- Base of an electronics pack worn on the upper arm.
- Datum: under the battery's foot; x along the battery, y across, z outward.
- It beds on hook tape of 47.3 mm radius, about an axis through (0, −12.1, −74) with direction (0.975, 0.088, 0.204). The tape's mating panel is 73 mm long, from −32 to 41 mm along the axis from that point, and reaches 47° either side of z.
- Circuit board underside: z = −13.6. M2 screws at (5, −5), (21, −5), (10.5, 9.5), (12.5, −27), (23.5, −27); bare support at (−15, −24).
- Slide switch facing −x at (−22.5, 17.5, −22): body 14 × 7 mm, screws 19 mm apart along z.
- Two wire bundles are tied down near the panel's +y edge with a 2.5 × 1 mm tie, above a 2 mm cloth.
- Loads: 50 N inward at (44.5, 0), which reaches this part through the first three screws; 30 N along x on the switch's outer end; 30 N along (0, 0.59, −0.81) on a sounder at (15, −48.5, 2.9), which reaches this part through the last two screws.
- Sweat; 20 a year.

Everything stands at an angle to the arm, so posts of different lengths must grow from a curved plate. Powder-printed PA12 makes that in one piece, without a mould.

The plate is 2 mm thick, about 59 mm along the arm and 65 mm round it, inside the mating panel. Its corners are rounded by 4 mm.

Six posts of 6 mm diameter end at the board's underside. Five have 3 mm holes, 5.5 mm deep with a lead-in, for melted-in M2 inserts. The sixth is plain and only supports. The 50 N push lifts the rear screw with about 85 N, which is roughly 2 MPa round a 4 mm long insert. The knock on the sounder tips its foot over the posts' edge with about 157 N mm, 3 mm from the last two screws: about 52 N on both together, which is less.

The switch sits in a 7 mm thick upright, in a window open on one side. The leg left beside it is 4.7 mm wide and sees about 11 MPa from the 30 N knock.

An eye with a 3.2 × 1.4 mm tunnel takes the tie and rises 3 mm above the cloth.

The part in CadQuery (millimetres):

```python
"""Backing."""

import math
import cadquery as cq


def turn(x, y, z):
    return (
        cq.Location((0, 0, 0), (1, 0, 0), x)
        * cq.Location((0, 0, 0), (0, 1, 0), y)
        * cq.Location((0, 0, 0), (0, 0, 1), z)
    )


ELBOW_HEIGHT = 82.2
UPPER_YAW, UPPER_RISE = 8, 6.5
ELBOW = cq.Location((0, 0, ELBOW_HEIGHT))
UPPER = ELBOW * turn(0, 0, UPPER_YAW) * turn(0, -UPPER_RISE, 0)
NYLON = 0.5
LOOP_R, LOOP_T, HOOKS_SUNK = 45.7, 1.5, 0.4
HOOK_R = LOOP_R + LOOP_T - HOOKS_SUNK
BACKING_R, BACKING_LOW, BACKING_T, BACKING_AT = HOOK_R + NYLON, 0.8, 2, -65  # the hook tape's axis is BACKING_LOW under the arm's
BACKING_OUTLINE = [(-101, 0), (-42, 0), (-42, 32), (-51, 37), (-51, 63), (-72, 61), (-97, 65), (-101, 47)]  # along, round
BACKING_CORNER = 4
PATCH_R, PATCH_T = BACKING_R + BACKING_T, 2  # the cloth over the plate
EYE_X = -57
EYE_AT = 3
EYE_BLOCK = (6.4, 6, 3)
EYE_TUNNEL = (3.2, 1.4)
POST = 6
INSERT_D, INSERT_L, LEAD_IN = 3, 4, 0.3  # M2 heat-set insert
PACK = ELBOW * cq.Location((-51, -75, -37)) * turn(123, 22, -4)
BOARD_TOP, BOARD_T = -12, 1.6
HOLDER_SCREWS = [(5, -5), (21, -5), (10.5, 9.5)]  # two through the board and one beside it
BRACKET_SCREWS = [(12.5, -27), (23.5, -27)]
POSTS = HOLDER_SCREWS + BRACKET_SCREWS
BOARD_REST = (-15, -24)  # a plain post under the controller takes a push on the board's wing or its serial socket
SWITCH = cq.Plane(origin=(-22.5, 17.5, -22), xDir=(0, 0, 1), normal=(-1, 0, 0))  # x along its travel, z toward the slider
SWITCH_L = 14
SWITCH_W = 7
SWITCH_HOLES = 19
UPRIGHT_T, UPRIGHT_W, UPRIGHT_TOP, UPRIGHT_PAST, PILOT = 7, 11.5, 3, 3, 1.7


def around(limb, along, angle, radius=0):
    """A place on a limb: x along it, y round it, z outward."""
    return limb * turn(90 - angle, 0, 0) * cq.Location((along, 0, radius))


def spaced(start, end, steps):
    return [start + (end - start) * k / steps for k in range(steps + 1)]


def rounded_flat(corners, radius):
    flat = cq.Face.makeFromWires(cq.Wire.makePolygon([cq.Vector(x, y, 0) for x, y in corners], close=True))
    return flat.fillet2D(radius, flat.Vertices())


def curved_panel(flat, radius, thickness):
    """A flat panel laid round the x axis from the top toward +y."""
    middle = radius + thickness / 2

    def laid(p, lift):
        angle = p.y / middle
        return cq.Vector(p.x, (middle + lift) * math.sin(angle), (middle + lift) * math.cos(angle))

    def rim(edge, lift):
        points = [laid(edge.positionAt(t), lift) for t in spaced(0, 1, 10)]
        return cq.Edge.makeSpline(points, parameters=list(range(11)))

    box = flat.BoundingBox()
    sheet = (
        cq.Workplane("YZ", origin=(box.xmin - 1, 0, 0))
        .circle(radius + thickness)
        .circle(radius)
        .extrude(box.xlen + 2)
    )
    knife = cq.Shell.makeShell(
        [
            cq.Face.makeRuledSurface(rim(edge, -thickness), rim(edge, thickness))
            for edge in flat.outerWire().Edges()
        ]
    )
    return min(sheet.val().split(knife).Solids(), key=lambda s: s.BoundingBox().xlen)


UNDER_PACK = UPPER * cq.Location((0, 0, -BACKING_LOW))
BACKING = around(UNDER_PACK, 0, BACKING_AT)
EYE = around(UNDER_PACK, EYE_X, EYE_AT, PATCH_R + PATCH_T)


def backing_flat():
    return rounded_flat(BACKING_OUTLINE, BACKING_CORNER)


arm, plate, under = PACK.inverse * UNDER_PACK, PACK.inverse * BACKING, BOARD_TOP - BOARD_T
backing = cq.Workplane(obj=curved_panel(backing_flat(), BACKING_R, BACKING_T).moved(plate))

long, wide, high = EYE_BLOCK
eye_sunk = PATCH_T + BACKING_T / 2
eye = cq.Workplane(origin=(0, 0, -eye_sunk)).box(long, wide, high + eye_sunk, centered=(True, True, False))
tunnel = cq.Workplane().box(EYE_TUNNEL[0], 2 * wide, EYE_TUNNEL[1], centered=(True, True, False))
backing = backing.union(cq.Workplane(obj=eye.val().moved(PACK.inverse * EYE)))
backing = backing.cut(cq.Workplane(obj=tunnel.val().moved(PACK.inverse * EYE)))

posts = (
    cq.Workplane(origin=(0, 0, under))
    .pushPoints([*POSTS, BOARD_REST])
    .circle(POST / 2)
    .extrude(-20)
)
socket = (
    cq.Workplane("XZ")
    .polyline(
        [
            (0, 0),
            (INSERT_D / 2 + LEAD_IN, 0),
            (INSERT_D / 2, -LEAD_IN),
            (INSERT_D / 2, -INSERT_L - 1.5),
            (0, -INSERT_L - 1.5),
        ]
    )
    .close()
    .revolve(360, (0, 0, 0), (0, 1, 0))
    .val()
)
sockets = (
    cq.Workplane(origin=(0, 0, under))
    .pushPoints(POSTS)
    .eachpoint(lambda loc: socket.moved(loc), useLocalCoordinates=True)
)
backing = backing.union(posts).cut(sockets)

# upright for the switch
upright_l = 2 * SWITCH_HOLES + UPRIGHT_PAST
upright = (
    cq.Workplane(SWITCH)
    .center(SWITCH_HOLES / 2 + UPRIGHT_PAST - upright_l / 2, UPRIGHT_TOP - UPRIGHT_W / 2)
    .rect(upright_l, UPRIGHT_W)
    .extrude(-UPRIGHT_T)
    .edges("|X")
    .fillet(2)
)
switch_body = cq.Workplane(SWITCH).rect(SWITCH_L + 0.6, SWITCH_W + 0.6).extrude(-UPRIGHT_T)
pilots = (
    cq.Workplane(SWITCH)
    .pushPoints([(-SWITCH_HOLES / 2, 0), (SWITCH_HOLES / 2, 0)])
    .circle(PILOT / 2)
    .extrude(-UPRIGHT_T)
)
backing = backing.union(upright.cut(switch_body).cut(pilots))

arm_room = cq.Workplane("YZ", origin=(-150, 0, 0)).circle(BACKING_R).extrude(300)
backing = backing.cut(cq.Workplane(obj=arm_room.val().moved(arm)))

result = backing
```
